- Upper support of the most heavily loaded gear pin in a servo; fits in an aluminium cover from inside.
- Take the gear room's ceiling as z 0, up into the metal. The cover is 3.6 mm thick there.
- Pin: hardened steel, Ø3.47, reaching from the gear's top face at z −0.15 to z 2.5.
- The gear must run against this part and not the ceiling, with 0.05 mm of end play.
- A Ø13 bearing seat lies 10.65 mm away in the same cover; leave at least 1.5 mm of metal to it.
- Radial load about 730 N for one second in a stall, a quarter of that lasting, at up to 270 rpm in grease.
- The cover must lift off the pin by hand.
- 10,000 a year.

With 730 N on a short pin, length counts most. The bush is 2.8 mm long and stands 0.1 mm out of the ceiling, so the gear rubs on bronze with 0.05 mm of play. Its seat leaves 0.9 mm of cover above it, which stays closed against water.

Between the chamfers the pin bears on about 2.3 mm, so the stall pressure is 730 / (3.47 × 2.3) = 91 MPa. Phosphor bronze in grease takes that as a peak.

The outside is 5.03 mm for a 5.0 mm seat, a wall of about 0.75 mm. That leaves 1.65 mm of metal to the bearing seat. The 0.03 mm press holds the bush when the cover is pulled off the pin. The 3.5 mm bore keeps a running fit after pressing.

It is a plain sleeve, turned from bar and reamed. One outer edge is broken to enter the seat, and the bore's mouth to find the pin.

The part in CadQuery (millimetres):

```python
"""Upper centre bush, drawn the other way up from the brief.

Its lead-in end, at the bottom of the seat, is at z = 0 (the brief's z 2.7); its thrust face is on top, at z = 2.8 (the brief's z -0.1).
"""

import cadquery as cq

BORE = 3.5
OUTSIDE = 5
LENGTH = 2.8
TIGHT = 0.03
BUSH_BREAK = 0.15

result = (
    cq.Workplane("XY")
    .circle((OUTSIDE + TIGHT) / 2)
    .extrude(LENGTH)
    .faces("<Z")
    .edges()
    .chamfer(BUSH_BREAK)
    .faces(">Z")
    .workplane()
    .hole(BORE)
    .faces(">Z")
    .edges(cq.selectors.RadiusNthSelector(0))
    .chamfer(BUSH_BREAK)
)
```
